- Cylinder block for four pistons of a toy engine; it swings round the crank from flat to 45° up. 100,000 a year.
- Datum: crank axis at the block's middle; y along the bores, x along the crank, z square to both.
- Pistons: 6 mm across, at x ±4 and ±12. Stroke 5 mm: the skirt's lower edge moves between y 11.3 and 16.3, the crown between 20.8 and 25.8. They should show at the top.
- Rods: 2 mm wide, swinging up to 13° in the y–z plane.
- End pieces lie against x ±16.7. Each has two 2 mm holes, with crush ribs inside that leave 1.8 mm and grip a 2 mm peg, at y 11.8, z ±4.8: the front one's at least 2.8 mm deep, the rear one's 1.6 mm.
- Raised, the block must pass under a beam whose near corner then lies at y 12.8, z 7.1.
- Loads: light friction, and a child's finger on the head.

A solid block round the four bores would take far more plastic and cool slowly. So the block is a hollow shell, moulded in ABS and drawn along the bores, with four barrel shapes under a 3 mm head.

In each barrel four ribs stand at 45° to the rod's plane. They guide the piston on about 6.2 mm and leave the rod free to swing between them. They run down to y 10.3. The skirt never drops below 11.3, so it is guided over its whole stroke. The head ends at 21.5, and the crowns rise out of it.

The flange at the foot is 14 mm high, which stays 0.1 mm inside the beam's corner when the block is raised. The end pieces push onto moulded pegs, 2.8 mm long at the front and 1.6 mm at the rear, to suit their holes. The mould parts through these pegs, so it needs no slides.

CAD program (CadQuery, mm):

```python
"""Bank."""

import math
import cadquery as cq

WALL = 1.1
DRAFT = 0.6
PLAY = 0.2
LEAD = 0.3  # lead-in chamfer
PEG_D = 2.0
PEG_L = 2.8
BORE_PITCH = 8
BORES = [(i - 1.5) * BORE_PITCH for i in range(4)]
PISTON_D = 6
BANK_L, BANK_FOOT, BANK_FLANGE, BANK_H, BANK_HEAD, HEAD_T, BARREL_R = 33.4, 10.3, 3, 7, 21.5, 3, 6.3
BORE_RING = (7.4, 0.4)
BANK_PEG_Z = 4.8
END_PLATE_T = 1.6


def barrels(inset, start, end):
    length = end - start
    foot = BARREL_R - inset
    tip = foot - length * math.tan(math.radians(DRAFT))
    row = cq.Workplane()
    for x in BORES:
        barrel = cq.Solid.makeCone(foot, tip, length, cq.Vector(x, start, 0), cq.Vector(0, 1, 0))
        row = row.union(cq.Workplane(obj=barrel))
    envelope = (
        cq.Workplane("ZX", origin=(0, start, 0))
        .rect(2 * BANK_H, BANK_L - 2 * inset)
        .extrude(length, taper=DRAFT)
    )
    return row.intersect(envelope)


def bank_skin():
    return (
        cq.Workplane(origin=(0, BANK_FOOT, 0))
        .box(BANK_L, BANK_FLANGE, 2 * BANK_H, centered=(True, False, True))
        .union(barrels(0, BANK_FOOT + BANK_FLANGE, BANK_HEAD))
    )


BANK_PEG_Y = BANK_FOOT + BANK_FLANGE / 2


def pegs(x, length, tip):
    """A pair of round pegs on an end of the bank, chamfered at the tip."""
    return (
        cq.Workplane("YZ", origin=(x, BANK_PEG_Y, 0))
        .pushPoints([(0, -BANK_PEG_Z), (0, BANK_PEG_Z)])
        .circle(PEG_D / 2)
        .extrude(length)
        .faces(tip)
        .edges()
        .chamfer(LEAD)
    )


def make_bank():
    """Four barrels under one head, hollow toward the crank. Four slanted ribs in each guide its piston all round, and let the rod pass between them."""
    bore, roof = PISTON_D + PLAY, BANK_HEAD - HEAD_T
    bank = bank_skin().cut(barrels(WALL, BANK_FOOT, roof))

    rib_in, rib_out = bore / 2 + 0.01, BARREL_R - 0.8
    ribs = (
        cq.Workplane("XZ", origin=(0, roof, 0))
        .polarArray((rib_in + rib_out) / 2, 45, 360, 4)
        .rect(rib_out - rib_in, WALL + 0.1)
        .extrude(roof - BANK_FOOT, taper=DRAFT)
    )

    # ring recess, chamfered mouth and bore through the head
    ring_d, ring_depth = BORE_RING
    mouth = BANK_HEAD - ring_depth
    hole = (
        cq.Workplane("XY")
        .polyline([
            (0, BANK_HEAD),
            (ring_d / 2, BANK_HEAD),
            (ring_d / 2, mouth),
            (bore / 2 + LEAD, mouth),
            (bore / 2, mouth - LEAD),
            (bore / 2, roof),
            (0, roof),
        ])
        .close()
        .revolve(360, (0, 0, 0), (0, 1, 0))
    )

    for x in BORES:
        bank = bank.union(ribs.translate((x, 0, 0))).cut(hole.translate((x, 0, 0)))

    return (
        bank
        .union(pegs(-BANK_L / 2, -PEG_L, "<X"))
        .union(pegs(BANK_L / 2, END_PLATE_T, ">X"))
    )


result = make_bank()
```
